Please draw the shaft between motor coupling and propeller for a radio-controlled bait boat.

Datum is the point where it leaves the hull, z aft along the shaft.
- Coupling hub: 4 mm bore, z = -87.5 to -82.5, with an M3 set screw at z = -85. Free room ahead of it to z = -90.
- Shim ring 4 x 7 x 0.5 mm, z = -82.5 to -82, between the hub and the bearing's inner ring.
- Ball bearing of 4 mm bore, z = -82 to -77, followed by a lip seal.
- Bronze bush of 4.07 mm bore, z = 24 to 35.5.
- Two 0.8 mm washers from z = 35.6, then a 2 mm thin nut.
- Propeller from z = 39.2, tapped M4 for 12 mm, locked against that nut.

It turns at up to 5,000 rpm in both directions and carries at most 0.18 N m. The aft end runs in fresh water, the length between seal and bush in grease, and the coupling end in the hull's air. It must slide out forward for service. 600 a year.

Sliding out forward rules out a collar behind the bearing, and the coupling hub can serve as one ahead of it, so the shaft is one plain diameter. I take 4 mm bar in 303 stainless, which stands fresh water and threads cleanly. Bearing, seal and bush then all run on the bar's own surface.

It reaches from z = -89, just through the coupling hub, to z = 50.2, 1 mm short of the end of the propeller's thread: 139.2 mm in all. The M4 thread is 14 mm long. It starts under the washers at z = 36.2, so the thin nut can be run up and locked against the propeller.

The thread's root, about 3.14 mm, is the weakest section: 16 x 180 / (π x 3.14³) = 30 MPa at full torque, which is low for this steel.

Under the set screw lies a flat 4 mm long and 0.5 mm deep. It carries the torque better than a point on a round shaft, and the screw's burr stays below the diameter when the shaft is drawn.

CAD program (FreeCAD, mm):

```python
"""Propeller shaft."""

import FreeCAD as App
import Part
from FreeCAD import Vector

SHAFT_D = 4
TUBE_OUT = 34
BUSH_FLANGE = 1.5
HEAD_IN = -82
SHIM_T = 0.5
WASHER_T = 0.8
THIN_NUT = 2
END_PLAY = 0.1
PROP_THREAD = 12
THRUST_RUN = TUBE_OUT + BUSH_FLANGE + END_PLAY
PROP_RUN = THRUST_RUN + 2 * WASHER_T + THIN_NUT
COUPLING_L = 18
HUB_L = 5
COUPLING_RUN = HEAD_IN - SHIM_T - COUPLING_L
SET_SCREWS, FLAT = (HUB_L / 2, COUPLING_L - HUB_L / 2), 0.5  # from the coupling's forward end; depth of the flats under them
SHAFT_IN = -89
SHAFT_OUT = PROP_RUN + PROP_THREAD - 1
SHAFT_FLAT_L = 4

r = SHAFT_D / 2
shaft = Part.makeCylinder(r, SHAFT_OUT - SHAFT_IN, Vector(0, 0, SHAFT_IN))  # M4 at the aft end
shaft = shaft.makeChamfer(0.4, [e for e in shaft.Edges if abs(e.CenterOfMass.z - SHAFT_IN) < 0.01])
shaft = shaft.makeChamfer(0.5, [e for e in shaft.Edges if abs(e.CenterOfMass.z - SHAFT_OUT) < 0.01])
flat = Part.makeBox(SHAFT_D, r, SHAFT_FLAT_L,
                    Vector(-r, FLAT - 2 * r, COUPLING_RUN + SET_SCREWS[1] - SHAFT_FLAT_L / 2))

result = shaft.cut(flat)
Part.show(result)
```
